At each end of a laser cutter's cross travel a fixed stop holds a 25 mm polyurethane buffer with a 12 mm long M6 stud, its axis 23 mm above the beam's 16 mm thick aluminium deck, and takes the carriage's blow if the drive overruns. The drive can push with 2100 N along the buffer's axis. From that axis there are 30 mm free to the line of a limit switch on one side and 39 mm to that of a rail on the other, with 53 mm behind the buffer's seat before screw access holes begin and 40 mm of height under a pleated cover; 600 are needed a year.

The push acts 23 mm above the deck, so the block must resist tipping as well as sliding. I cut it 50 mm long from 50 x 30 mm S235 bar and black it.

Four M6 x 40 screws pass down through it, 9 and 31 mm behind the buffer's face and 30 mm apart, and reach 10 mm into the deck. The tipping moment is 2100 x 23 = 48 N m. About the rear edge this puts some 490 N in each front screw, far below an M6 screw's preload. Friction from that preload takes the sliding force.

The buffer's thread is 15 mm deep, for the 12 mm stud, and runs between the screws. The screw heads end 36 mm above the deck, under the 40 mm limit.

The part in build123d (millimetres):

```python
"""X stop."""

import math
from dataclasses import dataclass, replace
from build123d import *

STOP_W = 50
X_STOP = (50, 30)
STOP_DROP = 7
BUFFER_STUD = 12
X_BUFFER_X = (0,)
Y = Vector(0, 1, 0)
Z = Vector(0, 0, 1)
CUT = Mode.SUBTRACT


def block(x0, x1, y0, y1, z0, z1, mode=Mode.ADD):
    with Locations(((x0 + x1) / 2, (y0 + y1) / 2, (z0 + z1) / 2)):
        Box(abs(x1 - x0), abs(y1 - y0), abs(z1 - z0), mode=mode)


def facing(point, way):
    return Location(Plane(point, z_dir=way))


def rods(points, way, d, length, mode=Mode.ADD):
    with Locations(*[facing(p, way) for p in points]):
        Cylinder(d / 2, length, align=(Align.CENTER, Align.CENTER, Align.MIN), mode=mode)


def row(count, pitch, middle=0):
    return [middle + (i - (count - 1) / 2) * pitch for i in range(count)]


def grid(xs, ys, zs):
    xs, ys, zs = (v if isinstance(v, (list, tuple)) else [v] for v in (xs, ys, zs))
    return [(x, y, z) for x in xs for y in ys for z in zs]


def on(frames, places):
    return [f * p for f in frames for p in places]


CAP = "ISO4762"
BUTTON = "ISO7380"
TAPPING = "TAPPING"
CLEAR = {3: 3.4, 4: 4.5, 4.2: 5, 5: 5.5, 6: 6.6, 8: 9, 10: 11}
HEAD = {CAP: {3: (5.5, 3, 2.5), 4: (7, 4, 3), 5: (8.5, 5, 4), 6: (10, 6, 5), 8: (13, 8, 6), 10: (16, 10, 8)},
        BUTTON: {3: (5.7, 1.65, 2), 4: (7.6, 2.2, 2.5), 5: (9.5, 2.75, 3), 6: (10.5, 3.3, 4), 8: (14, 4.4, 5)},
        TAPPING: {4.2: (8, 3.4, 2.5)}}  # across, high, key


@dataclass
class Screws:
    """Like screws: where the heads bear, the thickness that they clamp, and how deep the heads are sunk."""
    kind: str
    d: float
    length: float
    grip: float
    places: list
    sink: float = 0

    def on(self, frames):
        return replace(self, places=on(frames, self.places))

    def seen_from(self, frame):
        return self.on([frame.inverse()])

    def mirrored(self):
        flip = lambda v: Vector(-v.X, v.Y, v.Z)
        return replace(self, places=[facing(flip(p.position), flip(p.z_axis.direction)) for p in self.places] + self.places)

    def __add__(self, other):
        return replace(self, places=self.places + other.places)


def screws(kind, d, length, grip, out, points, sink=0):
    return Screws(kind, d, length, grip, [facing(p, out) for p in points], sink)


def bores(group, d, top, depth):
    with Locations(*[p * Pos(0, 0, top) for p in group.places]):
        Cylinder(d / 2, depth, align=(Align.CENTER, Align.CENTER, Align.MAX), mode=CUT)


def clearance(*groups):
    for g in groups:
        bores(g, CLEAR[g.d], 0, g.grip)
        if g.sink:
            bores(g, math.ceil(HEAD[g.kind][g.d][0] + 1), g.sink, g.sink)


def stop_screws(long, high):
    return screws(CAP, 6, high + 10, high, Z, grid(row(2, 30), row(2, 22, long - 30), high))


def stop_block(long, high, buffers):
    with BuildPart() as p:
        block(-STOP_W / 2, STOP_W / 2, 0, long, 0, high)
        clearance(stop_screws(long, high))
        rods(grid(buffers, 0, high - STOP_DROP), Y, 6, BUFFER_STUD + 3, CUT)
    return p.part


result = stop_block(*X_STOP, X_BUFFER_X)
```
